Lower hull half of a four-armed toy drone; most parts mount in it. Millimetres: x, y from centre; z up from the door's outer face; s along diagonal arms.
- Upper shell: seam at z 15.5 within radius 61, falling to 10 at radius 90. Screws at s 55, ±7.3, and s 93, ±5.5.
- Drives: rotor axis s 130; ears at z 9.4, s 117 (±6.5, 1.3 holes) and s 141.6 (screw). Gear and shaft, 20 across, to z 5. Motor's sleeve, 10.1 across, s 110.5-119.4, to z 4.35. Warm motor, s 98-118.
- Battery tray: screws (±21.5, ±13.5), z 18.2; fingers over the door's pivots, down to z 1.05.
- Door: 24.2 x 56; 1.8 pivots at y 28.2, z 0; catch lands at y -28, z 4.4.
- Skids: 3.1 pegs (±30.5, ±36), screws (±25.5, ±32), z 2.2.
- Switch screws: (-24, ±7.5), z 8.
- Camera: hooks 35 x 16; socket (24.4, 0).
- Lamps: lenses 21.8 x 3.4, s 76; boards (±50.4, 0), (0, ±50.4), z 15.7.
- Landing: 76 N. 100,000 yearly.

So many mounts at fixed heights call for one moulding that carries them all. I use ABS, injection moulded with 1 mm walls, and part it along the seam. Every post, rib and well stands vertical, so the tool needs no slide.

Screws for the upper shell enter from below through deep wells, which keeps their heads off the top. The wells also stand as columns inside the arms. At s 55 a rib joins each pair, with a 5 mm notch for the wires.

Each drive drops onto two 1.2 mm pins and one screwed post. Under its shaft the floor lies 0.8 mm clear, but under the motor's sleeve only 0.15 mm. The first mouldings must show that the ears seat on their posts before the sleeve touches the floor. Slots through the arm's underside let the motor's cooling air out.

The door's pivots lie in cradles open at the top, so the door is laid in from inside. The battery tray's fingers then keep the pivots down. The sprue lands on the belly, where a 3.5 mm drill removes it and leaves an air vent.

The part in build123d (millimetres):

```python
"""Lower shell. Here z starts 35.8 below the door's outer face, so the brief's z 0 is BELLY_Z."""

import math
from functools import cache
from build123d import *

ROTOR_PITCH = 184
ROTOR_S = ROTOR_PITCH / math.sqrt(2)
ARM_ANGLES = (45, 135, 225, 315)
WALL, DRAFT, PLAY = 1.0, 1.0, 0.1
RIM_R, RIM_Z = 60.4, 51.3
POD_SEAM_Z, SEAM_LEVEL_R, KEEL_Z = 45.8, 90, 39
ARM_OUTLINE = [
    (33.2, 33.2, 0.72, 19, 0.9), (38.4, 28.2, 0.7, 20.5, 0.9), (43.4, 24, 0.65, 21, 0.92), (48.6, 20.5, 0.58, 19.4, 0.92),
    (54, 17.5, 0.5, 16.4, 0.9), (59.5, 15, 0.41, 13.5, 0.85), (65, 13.1, 0.3, 11.3, 0.78), (72, 11.4, 0.19, 9.4, 0.66),
    (80, 10.2, 0.13, 8.2, 0.54), (89, 9.4, 0.1, 7.5, 0.46), (98, 8.9, 0.1, 7, 0.42), (107, 8.6, 0.1, 6.7, 0.4),
    (114, 8.7, 0.1, 6.4, 0.34), (119, 9.5, 0.1, 6.1, 0.22), (124, 11, 0.12, 5.9, 0.1), (129, 12.3, 0.14, 5.8, 0.07),
    (134.3, 12.3, 0.14, 5.8, 0.07), (139, 10.1, 0.14, 5.8, 0.07), (142.8, 5.7, 0.14, 5.8, 0.07), (144.2, 0, 0.14, 5.8, 0.07)]
TUCK_POWER = 4.5
SAUCER_TOP = [(RIM_R, 52.1), (51.2, 56), (30, 62.8)]
SAUCER_BOWL = [(RIM_R, 49.9), (45, 43.7), (27, 38)]
MOTOR_VENT_S, MOTOR_VENT_T, MOTOR_VENT = 102, 6.3, (4, 1.4)
KEEL_VENT_S, KEEL_VENT_T, KEEL_VENT = 106, 1.9, (12, 1.6)  # the rotor's wash passes round the motor and leaves here
BODY_SCREW, ARM_SCREW, POD_SCREW = (1.7, 5), (1.4, 4), (1.2, 4)
BOSS_D = 3.6
ROOT_S = 55
ROOT_T = 7.3
ROOT_SEAT_Z = 51
ROOT_WELL_D = 3.8
MID_S, MID_T, MID_SEAT_Z, MID_WELL_D = 93, 5.5, 44.6, 3.2  # screw wells at the middle of each arm
COMB_NOTCH, COMB_FLOOR_Z = 5, 44.5  # wire way between the screw wells
MOTOR_L = 20
MOTOR_Z = 45.2
MOTOR_FACE = -11.6
LEAD_BOSS = (2, 5, 1.2)  # on the motor's end cap; it lies on a rib, which keeps the can from turning
EAR_T = 1.2
NECK_EAR_AT = (-13.2, 6.5)
NECK_EAR_D = 2.6
NECK_PIN_D = 1.2
TIP_EAR_U = 11.5
TIP_POST_D = 2.5
PIP = (1.6, 0.3)
SKID_TOP_Z = 38
SKID_PEG_AT, SKID_PEG_D, SKID_PEG_L = (30.5, 36), 3.2, 3
SKID_SCREW_AT = (25.5, 32)
SKID_SOCKET_X, SKID_SOCKET = 28.3, (14, 4.6)
BELLY_Z, BELLY, HATCH, HATCH_FRONT_Y = 35.8, (30.6, 58), (24.6, 56), 29.7
BELLY_VENT_X, BELLY_VENT_D = 19.5, 3.5  # lets outside air reach the barometer
DOOR_T = 1.4
HINGE_Y = 28.2
HINGE_Z = BELLY_Z
PIVOT_D = 1.8
PIVOT_L = 2
PIVOT_PLAY = 0.15
CATCH_W = 8
CATCH_LEDGE_Z = 40.2
NAIL_NOTCH = 1.2
BATTERY = (20, 38, 15)
BAY_FLOOR_Z = BELLY_Z + DOOR_T
PACK_PLAY = (0.4, 0.6, 1.8)
TRAY_Z = BAY_FLOOR_Z + BATTERY[2] + PACK_PLAY[2]
TRAY_SCREWS = (43, 27)
SWITCH_AT = (-24, 0, 43.8)
SWITCH_EARS = 15
SWITCH_KNOB = 3
SWITCH_TRAVEL = 3
CAMERA_SLOTS, CAMERA_SLOT = (35, 16), (1.6, 5)  # four hooks of the optional camera clip in beside the hatch
CAMERA_SOCKET_AT, CAMERA_LIP, CAMERA_SEAT_DRAFT = (24.4, 0, SAUCER_BOWL[-1][1]), 0.4, 3
PICO = dict(ways=4, pitch=1.25, size=(6.75, 3.2, 4.2), head=1.5, row=0.45, pin=(0.3, 2.3), hole=0.5, flipped=True)  # Molex PicoBlade; its pins count from the other end
PICO_3 = dict(PICO, ways=3, size=(5.5, 3.2, 4.2), at=(15, 4.15))  # for the camera's lead
LIGHT_BOARD = (22, 4.6, 0.8)
LIGHT_POST_D = 2.8
LIGHT_PILOT_L = 3.7
WINDOW_LIGHT_AT = (50.4, 52.3)
ARM_LENS_S = 76
ARM_LENS = (22, 3.6)
ARM_LENS_FLANGE = (25, 6.2, 1.3)
ARM_LENS_SEAT_Z = 40.8
UP = (Align.CENTER, Align.CENTER, Align.MIN)
CUT = Mode.SUBTRACT


def rod(d, z0, z1, mode=Mode.ADD):
    """A plain cylinder between two heights."""
    with Locations((0, 0, min(z0, z1))):
        Cylinder(d / 2, abs(z1 - z0), align=UP, mode=mode)


def peg(d, tip, root, mode=Mode.ADD, draft=DRAFT):
    """A cylinder of diameter d at its tip, with draft toward its root."""
    radii = (d / 2, d / 2 + abs(root - tip) * math.tan(math.radians(draft)))
    with Locations((0, 0, min(tip, root))):
        Cone(*(radii if tip < root else radii[::-1]), abs(root - tip), align=UP, mode=mode)


def slab(length, width, z0, z1, mode=Mode.ADD):
    """A plain block between two heights."""
    with Locations((0, 0, min(z0, z1))):
        Box(length, width, abs(z1 - z0), align=UP, mode=mode)


def rib(length, width, tip, root, mode=Mode.ADD, draft=DRAFT / 2):
    """A block of that size at its tip, with draft toward its root."""
    more = 2 * abs(root - tip) * math.tan(math.radians(draft))
    ends = [Wire.make_rect(length + m, width + m, Plane.XY.offset(z)) for m, z in ((0, tip), (more, root))]
    add(Solid.make_loft(ends, ruled=True), mode=mode)


def pilot(screw):
    return round(0.8 * screw[0] * 20) / 20


def clearance(screw):
    return screw[0] + 0.2


def arms():
    return PolarLocations(0, len(ARM_ANGLES), start_angle=ARM_ANGLES[0])


def both_sides(s, t):
    return Locations((s, t), (s, -t))


def seam_z(r):
    """Height of the seam between the shells: level round the saucer, falling along the arms."""
    return POD_SEAM_Z + (RIM_Z - POD_SEAM_Z) * min(max((SEAM_LEVEL_R - r) / (SEAM_LEVEL_R - RIM_R - 1), 0), 1) ** 2


def arm_contour(z, inset):
    """One arm's outline at height z, from valley to valley, drawn in from the seam by inset(row, depth below the seam)."""
    rows, half, run = ARM_OUTLINE, [], [0]
    for k, row in enumerate(rows):
        before = rows[k - 1][:2] if k else rows[1][1::-1]
        after = rows[k + 1][:2] if k + 1 < len(rows) else (rows[k - 1][0], -rows[k - 1][1])
        along = ((Vector(after) - Vector(row[:2])).normalized() + (Vector(row[:2]) - Vector(before)).normalized()).normalized()
        half.append(Vector(*row[:2], z) + Vector(along.Y, -along.X) * inset(row, seam_z(math.hypot(*row[:2])) - z))
        run.append(run[-1] + math.dist(row[:2], after))
    run.pop()
    points = half + [Vector(p.X, -p.Y, z) for p in half[-2::-1]]
    speed = (half[1] - half[0]).length / run[1]
    ends = [Vector(1, -1).normalized() * speed, Vector(-1, -1).normalized() * speed]
    return Edge.make_spline(points, ends, parameters=run + [2 * run[-1] - d for d in run[-2::-1]], scale=False)


def tuck(row, depth, wall):
    """How far the lower shell lies inside the seam at a depth below it; with a wall, its inner face."""
    full = seam_z(math.hypot(*row[:2])) - KEEL_Z
    outer = lambda d: row[3] * (row[4] * d / full + (1 - row[4]) * max(d / full, 0) ** TUCK_POWER)
    at = depth
    for _ in range(12):
        slope = math.atan((outer(at + 0.01) - outer(at)) / 0.01)
        at = depth + wall * math.sin(slope)
    return outer(at) + wall * math.cos(slope)


@cache
def cross_bottom(wall):
    """The lower body of the four arms, lofted from the keel up. With a wall, the room in it."""
    levels = []
    for rise in (0, 0.35, 0.8, 1.4, 2.2, 3.3, 4.8, 6.6, 8.6, 10.8, 13):
        edge = arm_contour(KEEL_Z + wall + rise, lambda row, depth: tuck(row, depth, wall))
        levels.append(Wire([edge.rotate(Axis.Z, -a) for a in ARM_ANGLES]))
    return Solid.make_loft(levels)


@cache
def seam_side(side):
    """All that lies above (1) or below (-1) the seam."""
    knee, far = RIM_R + 1, 2 * ROTOR_S
    mid = (knee + SEAM_LEVEL_R) / 2
    with BuildPart() as p:
        with BuildSketch(Plane.XZ.rotated((0, 0, 10))):
            with BuildLine():
                Polyline((SEAM_LEVEL_R, POD_SEAM_Z), (far, POD_SEAM_Z), (far, RIM_Z + side * RIM_R), (0, RIM_Z + side * RIM_R), (0, RIM_Z), (knee, RIM_Z))
                ThreePointArc((knee, RIM_Z), (mid, seam_z(mid)), (SEAM_LEVEL_R, POD_SEAM_Z))
            make_face()
        revolve(axis=Axis.Z)
    return p.part


@cache
def saucer(side, wall):
    """The saucer's top (1) or bowl (-1), running on past the seam. With a wall, the room in it."""
    arc = [(r, z - side * 1.08 * wall) for r, z in (SAUCER_TOP if side > 0 else SAUCER_BOWL)]
    past = RIM_Z - side * (3 + 2 * abs(wall))
    with BuildPart() as p:
        with BuildSketch(Plane.XZ.rotated((0, 0, 45))):
            with BuildLine():
                ThreePointArc(*arc)
                Polyline(arc[2], (0, arc[2][1]), (0, past), (RIM_R + 0.15, past), arc[0])
            make_face()
            if wall > 0:
                with Locations((RIM_R - 1.3 * wall, RIM_Z)):
                    Rectangle(RIM_R, RIM_R, align=(Align.MIN, Align.CENTER), mode=CUT)
        revolve(axis=Axis.Z)
    return p.part


def skid_places(x, y=SKID_PEG_AT[1]):
    return GridLocations(2 * x, 2 * y, 2, 2)


def pivot_places():
    return Locations(*[(side * (HATCH[0] + PIVOT_L) / 2, HINGE_Y) for side in (1, -1)])


@cache
def lower_skin():
    with BuildPart() as p:
        add(cross_bottom(0))
        add(saucer(-1, 0))
        with BuildSketch(Plane.XY.offset(BELLY_Z)):
            RectangleRounded(*BELLY, 3)
        extrude(amount=5, taper=-DRAFT)  # rim of the battery hatch
        with skid_places(SKID_SOCKET_X):
            rib(*SKID_SOCKET, SKID_TOP_Z, POD_SEAM_Z, draft=DRAFT)
        with skid_places(*SKID_SCREW_AT):
            peg(BOSS_D + 0.4, SKID_TOP_Z, POD_SEAM_Z)
        with pivot_places():
            rib(PIVOT_L + 2.4 * WALL, PIVOT_D + 2.4 * WALL, HINGE_Z - PIVOT_D / 2 - PIVOT_PLAY - WALL, KEEL_Z + 2, draft=DRAFT)  # lugs of the door's hinge
        with PolarLocations(ROTOR_S, 2, start_angle=ARM_ANGLES[1]):
            peg(PIP[0], KEEL_Z - PIP[1], KEEL_Z + PIP[1], draft=20)
    return p.part


@cache
def lower_room():
    """The hollow of the lower shell and all above its seam, less the screw wells, posts and ribs."""
    floor_z, root_z, mid_z, socket_z = BELLY_Z + WALL, ROOT_SEAT_Z + WALL, MID_SEAT_Z + WALL, SKID_TOP_Z + SKID_PEG_L
    with BuildPart() as p:
        add(cross_bottom(WALL))
        add(saucer(-1, WALL))
        add(seam_side(1))
        rib(BELLY[0] - 2 * WALL, 2 * HINGE_Y - PIVOT_D, floor_z, POD_SEAM_Z, draft=DRAFT)
        with Locations((0, -HATCH[1] / 2 - 0.5)):
            rib(CATCH_W + 2, 2, CATCH_LEDGE_Z, BELLY_Z, CUT)  # ledge for the catch
        with pivot_places():
            rib(PIVOT_L + 2.2 * WALL, PIVOT_D + 2.2 * WALL, BAY_FLOOR_Z + 1, BELLY_Z, CUT)  # cradles of the door's pivots
        with Locations((0, HINGE_Y)):
            rib(HATCH[0] + 2 * PIVOT_L, PIVOT_D + 2 * PIVOT_PLAY, HINGE_Z - PIVOT_D / 2 - PIVOT_PLAY, POD_SEAM_Z)
        with Locations(CAMERA_SOCKET_AT[:2]):  # seat of the camera socket; its inboard side is open, to pass the plug on the socket's lead
            length, width, height = PICO_3["size"]
            with Locations((0.7 * WALL, 0)):
                rib(width + 0.8 * WALL, length + 2.2 * WALL, CAMERA_SOCKET_AT[2] + height + WALL, BELLY_Z, CUT)
            rib(width + PLAY, length - 2 * CAMERA_LIP, CAMERA_SOCKET_AT[2] + height, POD_SEAM_Z)
        with PolarLocations(WINDOW_LIGHT_AT[0], 4):
            peg(LIGHT_POST_D, WINDOW_LIGHT_AT[1] - LIGHT_BOARD[2], BELLY_Z, CUT)  # posts of the window lights
            rod(pilot(POD_SCREW), WINDOW_LIGHT_AT[1] - LIGHT_BOARD[2] - LIGHT_PILOT_L, WINDOW_LIGHT_AT[1])
        with GridLocations(*TRAY_SCREWS, 2, 2):
            peg(BOSS_D, TRAY_Z, BELLY_Z, CUT, DRAFT / 2)
            peg(pilot(BODY_SCREW), TRAY_Z - 9, TRAY_Z + 1, draft=0.2)
        with Locations(SWITCH_AT[:2]), GridLocations(1, SWITCH_EARS, 1, 2):
            peg(BOSS_D, SWITCH_AT[2], BELLY_Z, CUT)
            rod(pilot(BODY_SCREW), SWITCH_AT[2] - BODY_SCREW[1] + 0.1, TRAY_Z)
        with skid_places(SKID_SOCKET_X - 3.4):
            rib(4.4, SKID_SOCKET[1] - 2 * WALL, SKID_TOP_Z + WALL, POD_SEAM_Z, draft=DRAFT)
        with skid_places(SKID_PEG_AT[0]):
            peg(SKID_PEG_D + 2 * WALL, socket_z + 0.3 + WALL, BELLY_Z, CUT)
        with skid_places(*SKID_SCREW_AT):
            peg(BOSS_D, SKID_TOP_Z + BODY_SCREW[1], BELLY_Z, CUT)
        with arms():
            with Locations((ROOT_S, 0)):
                rib(0.9, 2 * ROOT_T, ROOT_SEAT_Z - 1, BELLY_Z, CUT)
                rib(3, COMB_NOTCH, COMB_FLOOR_Z, root_z, draft=DRAFT)
            with both_sides(ROOT_S, ROOT_T):
                peg(ROOT_WELL_D + 2 * WALL, root_z + 1, BELLY_Z, CUT, DRAFT / 2)
                peg(BOSS_D + 2 * PLAY, root_z, root_z + 2, draft=5)  # nest for the upper shell's boss
            with both_sides(MID_S, MID_T):
                peg(MID_WELL_D + 1.8, mid_z, BELLY_Z, CUT, DRAFT / 2)
            with Locations((ARM_LENS_S, 0)):
                slab(ARM_LENS_FLANGE[0] + 1, ARM_LENS_FLANGE[1] + 3, BELLY_Z, ARM_LENS_SEAT_Z, CUT)
            with Locations((ROTOR_S + MOTOR_FACE - MOTOR_L - PLAY - 0.45, 0)):
                rib(0.9, LEAD_BOSS[1] + 0.5, MOTOR_Z - LEAD_BOSS[0] / 2 - PLAY / 2, BELLY_Z, CUT)  # stop behind the motor, under its lead boss
            with both_sides(ROTOR_S + NECK_EAR_AT[0], NECK_EAR_AT[1] + 1.6):
                rib(NECK_PIN_D + 0.4, NECK_EAR_D + 3, MOTOR_Z, BELLY_Z, CUT)  # posts of the drive, at the pod's neck
            with both_sides(ROTOR_S + NECK_EAR_AT[0], NECK_EAR_AT[1]):
                rod(NECK_PIN_D, MOTOR_Z, MOTOR_Z + EAR_T, CUT)
                peg(NECK_PIN_D - 0.6, MOTOR_Z + EAR_T + 0.5, MOTOR_Z + EAR_T, CUT, 30)
            with Locations((ROTOR_S + TIP_EAR_U, 0)):
                peg(TIP_POST_D, MOTOR_Z, BELLY_Z, CUT, DRAFT / 2)  # and at the tip
                with Locations((TIP_POST_D / 2, 0)):
                    rib(TIP_POST_D, TIP_POST_D - 0.6, MOTOR_Z, BELLY_Z, CUT)
                rod(pilot(POD_SCREW), MOTOR_Z + EAR_T - POD_SCREW[1] - 0.6, POD_SEAM_Z)
    return p.part


@cache
def lower_openings():
    below = BELLY_Z - 3
    with BuildPart() as p:
        with Locations((0, (HATCH_FRONT_Y - HATCH[1] / 2) / 2)):
            slab(HATCH[0], HATCH_FRONT_Y + HATCH[1] / 2, below, CATCH_LEDGE_Z + 0.5)
        with Locations((0, HINGE_Y)):
            slab(HATCH[0], 2 * PIVOT_D + 2, below, KEEL_Z - 0.3)
        with Locations((0, -HATCH[1] / 2)):
            slab(CATCH_W, 4, below, BELLY_Z + NAIL_NOTCH)
        with Locations(SWITCH_AT[:2]):
            slab(SWITCH_KNOB + 0.6, SWITCH_KNOB + SWITCH_TRAVEL + 0.6, below, KEEL_Z + 1)
        with GridLocations(*CAMERA_SLOTS, 2, 2):
            slab(*CAMERA_SLOT, below, KEEL_Z + 1)
        with Locations(CAMERA_SOCKET_AT[:2]):
            length, width, height = PICO_3["size"]
            rib(width + PLAY, length + PLAY, CAMERA_SOCKET_AT[2] + height, below, draft=CAMERA_SEAT_DRAFT)
        with skid_places(SKID_PEG_AT[0]):
            peg(SKID_PEG_D + PLAY, SKID_TOP_Z + SKID_PEG_L + 0.3, below)
        with skid_places(*SKID_SCREW_AT):
            rod(pilot(BODY_SCREW), below, SKID_TOP_Z + BODY_SCREW[1] - WALL)
        with arms():
            for s, t, seat, well, screw in ((ROOT_S, ROOT_T, ROOT_SEAT_Z, ROOT_WELL_D, BODY_SCREW), (MID_S, MID_T, MID_SEAT_Z, MID_WELL_D, ARM_SCREW)):
                with both_sides(s, t):
                    peg(well, seat, below, draft=DRAFT / 2)
                    rod(clearance(screw), seat - 1, seat + 1.5 * WALL)
            with both_sides(MOTOR_VENT_S, MOTOR_VENT_T):
                rib(*MOTOR_VENT, MOTOR_Z - 0.3, below, draft=DRAFT)
            with both_sides(KEEL_VENT_S, KEEL_VENT_T):
                rib(*KEEL_VENT, KEEL_Z + 2 * WALL, below, draft=DRAFT)
        with BuildSketch(Plane.XY.offset(below)):
            with arms(), Locations((ARM_LENS_S, 0)):
                SlotOverall(*ARM_LENS)
        extrude(amount=ARM_LENS_SEAT_Z + 0.5 - below)
    return p.part


with BuildPart() as p:
    add(lower_skin())
    add(lower_room(), mode=CUT)
    add(lower_openings(), mode=CUT)
    with Locations((BELLY_VENT_X, 0)):
        rod(BELLY_VENT_D, BELLY_Z, POD_SEAM_Z, CUT)

result = p.part
```
